Under the arm of a brass-coloured desk globe, the axle's threaded tail has to be pulled tight. The piece that does it hangs in full view, so it should also be an ornament.

Measured from its seat on the arm:
- The tail is M5 and stands 8 mm out of the seat.
- The seat is the floor of a round recess, 3.5 mm deep, 11.5 mm wide at the mouth and 11.1 mm at the floor, with a 0.4 mm corner.
- It is tightened once, to 1 N m, by hand with a plain bar, and must pull about 1000 N.
- Indoor use; it should match old brass.
- 10,000 are needed each year, at low cost.

I make the grip the ornament: a ring, 23 mm outside and 4.6 mm thick, standing on a round shank. Its 13.8 mm eye takes the bar, so no flats are needed. The shape would be slow to machine but casts easily, so it is die-cast zinc, parted in the ring's plane, then plated with brass and lacquered.

The shank is 10 mm across. It enters the recess with room all round, and its flat end clears the corner radius and bears on the floor. It is 13 mm long, so the ring hangs well below the recess. The hole is cored, then drilled 12 mm deep and tapped M5 to 10.5 mm. That is 2.5 mm more than the tail needs, so the nut tightens on its seat before the thread runs out.

The part in CadQuery (millimetres):

```python
"""Ring nut."""

from math import radians, tan
import cadquery as cq

M5 = 5
M5_CORE = 4.2
DRILL_POINT, THREAD_MOUTH = 118, 0.2
RING_D, RING_T, RING_DROP, SHANK_D, SHANK_H, SHANK_END = 23, 4.6, 21.5, 10, 13, 1.5
RING_TAP = 10.5
RING_DRILL = 12
POINT_SLOPE = 1 / tan(radians(DRILL_POINT / 2))


def tapped_hole(d, core, tap, drill):
    """The room of a blind tapped hole, from z = 0 upward."""
    return (
        cq.Workplane("XZ")
        .polyline([(0, 0), (d / 2 + THREAD_MOUTH, 0), (d / 2, THREAD_MOUTH), (d / 2, tap), (core / 2, tap),
                   (core / 2, drill), (0, drill + core / 2 * POINT_SLOPE)])
        .close()
        .revolve(360, (0, 0), (0, 1))
    )


def make_ring_blank():
    """The ring nut without its hole, standing on its seat."""
    shank = (
        cq.Workplane("XY")
        .circle(SHANK_D / 2)
        .extrude(SHANK_H)
        .faces(">Z")
        .edges()
        .fillet(SHANK_END)
    )
    eye = (
        cq.Workplane("XY", origin=(0, 0, RING_DROP))
        .moveTo((RING_D - RING_T) / 2, 0)
        .circle(RING_T / 2)
        .revolve(360, (0, 0), (0, 1))
    )
    return shank.union(eye)


ring = make_ring_blank().cut(tapped_hole(M5, M5_CORE, RING_TAP, RING_DRILL))

result = ring
```
